The pump motor of a pool robot must stay dry at 2.5 m. This part closes it in from behind and lets its lead out.

Take the motor's axis, with z = 0 at the back face of the front cover, and measure rearward. That face is flat over 58 mm diameter. It has four ears, 11 mm wide, with 3.9 mm holes at radius 40 mm and 45 degrees to the vertical. The front cover is 4 mm thick, and the pump's legs, with 2.8 mm pilots, lie beyond it.

The motor is bolted to the front cover and is 42 mm across and 56 mm long. Its 5 mm jacketed lead leaves at the rear and may be tugged during assembly. Pumped water flows round the outside, so keep it slim: 60 mm across at most behind the flange. The wall of the basket's well crosses behind the motor, at 45 degrees to its axis: z and radius together must stay under 88 mm. Beyond z 66 there may be only the lead's exit, to z 78. One per robot, 20,000 a year.

A moulded cup does this in one piece, with a single joint to seal. I choose PBT with 30% glass, because the flange must stay flat and the material takes up little water.

The bore is 43.6 mm at the mouth, which clears the motor by 0.8 mm a side. It narrows with its draft, and still clears the motor's rear end by 0.25 mm a side. It is 60 mm deep and leaves 4 mm behind the motor for the wires. The wall is 2.4 mm and the end 3 mm. The end's edge is bevelled to 43.2 mm across at z 63, and so passes the well's wall by (88 - 63 - 21.6) / 1.414 = 2.4 mm. At 2.5 m the end carries only 0.0245 x 1,410 = 35 N.

The 3.5 mm flange has a groove 1.55 mm deep for an O-ring of 2 mm cord, squeezed by 22%. Four ears match the front cover's, so the same 16 mm screws clamp both covers to the pump's legs.

The lead passes a 5.2 mm hole into a cup 7 mm deep, which is filled with resin. The resin seals the jacket and takes a tug, and costs less room than a gland. The cup ends at z 68.5.

The model, in CadQuery:

```python
"""Pump rear cover. Here z runs forward along the motor's axis, toward the legs; the flange's face, the brief's z = 0, is at z = -60."""

import math
import cadquery as cq

WALL = 3
DRAFT = 1.0
CLEAR = 3.9
LEG_R = 40
PUMP_FACE = -60
PUMP_MOTOR_L = 56
THICK = 5
RESIN_DEPTH = 7


def slope(angle):
    return math.tan(math.radians(angle))


def revolved(*points):
    """Half a section in (radius, z), revolved about Z."""
    return cq.Workplane("XZ").polyline(points).close().revolve(360, (0, 0, 0), (0, 1, 0))


def lead_cup(lead):
    """Where a lead leaves a dry room: its boss, and the cup with the hole in its floor, which is z = 0. The resin seals the lead and takes its pull."""
    bore = lead + 6
    r, hole_r = bore / 2, (lead + 0.2) / 2
    draft = RESIN_DEPTH * slope(DRAFT)
    boss = revolved((0, 0), (r + 2.2, 0), (r + 2.2 - draft, RESIN_DEPTH), (0, RESIN_DEPTH))
    holes = revolved((0, -WALL), (hole_r, -WALL), (hole_r, 0), (r, 0), (r + draft, RESIN_DEPTH), (0, RESIN_DEPTH))
    return boss, holes


def ring_groove(bore, z, way):
    """For an O-ring of 2 mm cord, squeezed by 22%."""
    return revolved((bore / 2 - 0.25, z), (bore / 2 + 2.45, z), (bore / 2 + 2.45, z + way * 1.55), (bore / 2 - 0.25, z + way * 1.55))


def pump_flange(z, thickness):
    """The flange's disc and its four ears, for the screws into the pump's legs."""
    level = cq.Workplane("XY", origin=(0, 0, z))
    disc = level.circle(58 / 2).extrude(-thickness, taper=DRAFT)
    ears = level.polarArray(LEG_R - 6.5, 45, 360, 4).slot2D(24, 11).extrude(-thickness, taper=DRAFT)
    return disc.union(ears)


PUMP_END = PUMP_FACE - PUMP_MOTOR_L - 7

boss, holes = (
    shape.rotate((0, 0, 0), (1, 0, 0), 180).translate((0, 0, PUMP_END + 1.5))
    for shape in lead_cup(THICK)
)
screw_holes = (
    cq.Workplane("XY", origin=(0, 0, PUMP_FACE))
    .polarArray(LEG_R, 45, 360, 4)
    .circle(CLEAR / 2)
    .extrude(-4)
)

result = (
    pump_flange(PUMP_FACE, 3.5)
    .union(revolved((0, PUMP_FACE), (24.2, PUMP_FACE), (23.6, PUMP_END + 2), (21.6, PUMP_END), (0, PUMP_END)))
    .union(boss)
    .cut(revolved((0, PUMP_FACE), (21.8, PUMP_FACE), (21.2, PUMP_END + WALL), (0, PUMP_END + WALL)))
    .cut(holes)
    .cut(ring_groove(48, PUMP_FACE, -1))
    .cut(screw_holes)
)
```
